Our toy quadcopter senses hands by infrared, and this piece keeps the emitters' light away from the receivers. Z is from the toy's floor, mm, front +x. Four 3 mm emitters lie on the diagonals at z 44, flange fronts at radius 11, tips at 15.2; it is lowered over them, and black glue then covers their backs. Their board's top is at z 37, with 1.6 holes for screws at radius 10.5 (100, 260°) and for pegs at radius 10.7 (26, 154°). Receivers stand at x ±7.6, above z 44. Three 4.7 posts end at z 40.8, and 3.4 dome bosses come down to z 41.7, all at radius 17 (76, 180, 284°), with 1.4 screws through both. The dome's inside is a sphere of radius 23.6 about z 30.6, and it has a 4.4 port in front of each emitter. A centre lamp must shine out through its 5 wide front window. The dome can be pressed with 50 N. 100,000 a year.

Black ABS stops the stray light, and injection moulding makes the tubes, legs and collars in one piece.

A ring 0.9 mm thick fills the gap between posts and bosses, so the 50 N passes straight through its three ears in compression. Collars 1.2 mm deep, with 0.1 mm of play and a lead-in, find the post below and the boss above.

Each tube has a 3.1 mm bore and a wall of about 1 mm. It is open below as far as radius 15.8, so it can drop over an emitter whose tip is at 15.2. From there it is closed all round, and it ends 0.3 mm short of the dome, which leaves little room for light to leak back. At its rear the tube is open toward the receivers, and there only the black glue over the emitter's back stops the light, so none may be left bare. The opening below looks on to the board's edge, 3.8 mm lower, which can throw light up through the ring's middle to the receivers. This is still to be tried: with the emitters flashing and no hand near, neither receiver may answer. If one does, thick black glue must close that opening too, stopping short of the emitter's tip. A blade in the mould forms the open part and a slide the mouth.

Two walls 5.4 mm apart, up to z 46, guide the lamp's light to the front window. Two screw bosses and two pegged legs, 3.8 mm long, hold the board.

The model, in build123d:

```python
"""Sensor carrier. Four tubes keep the emitters' light from the receivers. The centre lamp shows along the hood and through the dome's window, and so marks the front."""

from math import cos, radians, sin, tan
from build123d import *

ARMS = {"front left": 45, "rear left": 135, "rear right": 225, "front right": 315}
THIN_WALL = 0.9
DRAFT = 1
SCREW_PILOT = 1.1
SCREW_CLEAR = 1.6
BOSS_D = 3.2
POST_R, POST_ANGLES, POST_D = 17, (76, 180, 284), 4.7  # three posts that carry the optics and the dome
BOARD_T = 0.8
PEG_D = 1.4
DOME_R, DOME_Z, DOME_WALL = 24.6, 30.6, 1  # the sphere and the height of its centre
DOME_BOSS_D = 3.4
OPTICS_Z = 44
CARRIER_Z, CARRIER_R, CARRIER_FLANGE_R = 40.8, 11.5, 13.4
CARRIER_TOP = CARRIER_Z + THIN_WALL
PILOT_H, PILOT_PLAY, PILOT_LEAD_IN = 1.2, 0.1, 0.35  # each ear has a collar below for the post, and one above for the dome's boss
TUBE_START, TUBE_BORE, TUBE_SLOT = 11.2, 3.1, 15.8  # the tubes are open below up to here, and drop over the emitters
HOOD_W, HOOD_TOP = 5.4, 46
DOME_GAP = 0.3
SENSOR_TOP = 37
SENSOR_Z = SENSOR_TOP - BOARD_T
SENSOR_SCREW_R, SENSOR_SCREW_ANGLES = 10.5, (100, 260)
SENSOR_PEG_R, SENSOR_PEG_ANGLES, SENSOR_LEG = 10.7, (26, 154), 2.2
UP = (Align.CENTER, Align.CENTER, Align.MIN)


def polar(radius, angle):
    return radius * cos(radians(angle)), radius * sin(radians(angle))


def lean(height, angle=DRAFT):
    return height * tan(radians(angle))


def level(z):
    return Plane.XY.offset(z)


def round_arms(radius=0):
    return PolarLocations(radius, len(ARMS), ARMS["front left"])


POSTS = [polar(POST_R, angle) for angle in POST_ANGLES]
SENSOR_SCREWS = [polar(SENSOR_SCREW_R, angle) for angle in SENSOR_SCREW_ANGLES]
SENSOR_PEGS = [polar(SENSOR_PEG_R, angle) for angle in SENSOR_PEG_ANGLES]


def pin(d, start, end, angle=DRAFT):
    """A round boss or core pin of diameter d at its free end."""
    with BuildPart() as cone:
        with BuildSketch(Plane.XZ):
            Polygon((0, start), (d / 2 + lean(abs(end - start), angle), start), (d / 2, end), (0, end), align=None)
        revolve(axis=Axis.Z)
    return cone.part


def funnel(d, mouth, inward, size=PILOT_LEAD_IN):
    """The lead-in of a bore of diameter d whose mouth lies at that height; inward is 1 if the bore runs up from it."""
    return pin(d - 0.2, mouth, mouth + inward * (size + 0.1), 45)


def dome_ball(radius):
    with BuildPart() as ball:
        with Locations((0, 0, DOME_Z)):
            Sphere(radius, rotation=(0, 0, 160))
    return ball.part


def tube_bore():
    with BuildPart() as bore:
        with BuildSketch(Plane.YZ.offset(TUBE_START)):
            with Locations((0, OPTICS_Z)):
                Circle(TUBE_BORE / 2)
        extrude(amount=30, taper=-0.5)
    return bore.part


def tube_slot():
    """The way of an emitter into its tube from below, with a lead-in."""
    half = TUBE_BORE / 2
    with BuildPart() as slot:
        with BuildSketch(Plane.YZ.offset(TUBE_START - 1)):
            side = [(half + PILOT_LEAD_IN, CARRIER_Z), (half + 0.03, CARRIER_Z + 0.6), (half - 0.03, OPTICS_Z)]
            Polygon(*side, *[(-y, z) for y, z in reversed(side)], align=None)
        extrude(amount=TUBE_SLOT - TUBE_START + 1)
    return slot.part


def ear_collars():
    post, boss = POST_D + PILOT_PLAY, DOME_BOSS_D + PILOT_PLAY
    with BuildPart() as collars:
        add(pin(post + 2 * THIN_WALL - 0.1, CARRIER_Z, CARRIER_Z - PILOT_H))
        add(pin(post, CARRIER_Z - PILOT_H, CARRIER_Z), mode=Mode.SUBTRACT)
        add(funnel(post, CARRIER_Z - PILOT_H, 1), mode=Mode.SUBTRACT)
        add(pin(boss + 2 * THIN_WALL, CARRIER_TOP, CARRIER_TOP + PILOT_H))
        add(pin(boss, CARRIER_TOP + PILOT_H, CARRIER_TOP), mode=Mode.SUBTRACT)
        add(funnel(boss, CARRIER_TOP + PILOT_H, -1), mode=Mode.SUBTRACT)
    return collars.part


tube_r, hood_in, hood_out = TUBE_BORE / 2 + THIN_WALL + 0.1, HOOD_W / 2, HOOD_W / 2 + THIN_WALL + 0.2
back = Plane((TUBE_START, 0, CARRIER_Z), z_dir=(1, 0, -lean(1)))
with BuildPart() as tube:
    with BuildSketch(Plane.YZ.offset(TUBE_START)):
        with Locations((0, OPTICS_Z)):
            Circle(tube_r)
        Polygon((-tube_r - 0.06, CARRIER_Z), (tube_r + 0.06, CARRIER_Z), (tube_r, OPTICS_Z), (-tube_r, OPTICS_Z), align=None)
    extrude(amount=DOME_R - TUBE_START)
    split(bisect_by=back)
with BuildPart() as hood:
    with BuildSketch(Plane.YZ.offset(TUBE_START)):
        Polygon((0, CARRIER_Z), (hood_out, CARRIER_Z), (hood_out - 0.1, HOOD_TOP), (hood_in + 0.1, HOOD_TOP), (hood_in, CARRIER_TOP), (0, CARRIER_TOP), align=None)
        mirror(about=Plane.YZ)
    extrude(amount=DOME_R - TUBE_START)
    split(bisect_by=back)
with BuildPart() as carrier:
    with BuildSketch(level(CARRIER_Z)):
        Circle(CARRIER_FLANGE_R)
        for angle in POST_ANGLES:
            with Locations(polar(POST_R - 2, angle)):
                SlotCenterToCenter(4, POST_D - 0.4, rotation=angle)
        Circle(CARRIER_R, mode=Mode.SUBTRACT)
        with Locations(*SENSOR_SCREWS):
            Circle(BOSS_D / 2 + lean(CARRIER_Z - SENSOR_TOP))
        with Locations(*SENSOR_PEGS):
            Circle(SENSOR_LEG / 2 + lean(CARRIER_Z - SENSOR_TOP))
        with Locations(*POSTS):
            Circle((POST_D + PILOT_PLAY) / 2 + THIN_WALL)
            Circle(SCREW_CLEAR / 2, mode=Mode.SUBTRACT)
    extrude(amount=THIN_WALL)
    with Locations(*POSTS):
        add(ear_collars())
    with Locations(*SENSOR_SCREWS):
        add(pin(BOSS_D, CARRIER_Z, SENSOR_TOP))
    with Locations(*SENSOR_PEGS):
        add(pin(SENSOR_LEG, CARRIER_Z, SENSOR_TOP))
        add(pin(PEG_D - 0.5, SENSOR_TOP, SENSOR_Z - 0.6, 10))
    with round_arms():
        add(tube.part)
    add(hood.part)
    add(dome_ball(DOME_R - DOME_WALL - DOME_GAP), mode=Mode.INTERSECT)
    with round_arms():
        add(tube_bore(), mode=Mode.SUBTRACT)
        add(tube_slot(), mode=Mode.SUBTRACT)
    with Locations(level(SENSOR_TOP)), Locations(*SENSOR_SCREWS):
        Cylinder(SCREW_PILOT / 2, CARRIER_TOP - SENSOR_TOP, align=UP, mode=Mode.SUBTRACT)

result = carrier.part
```
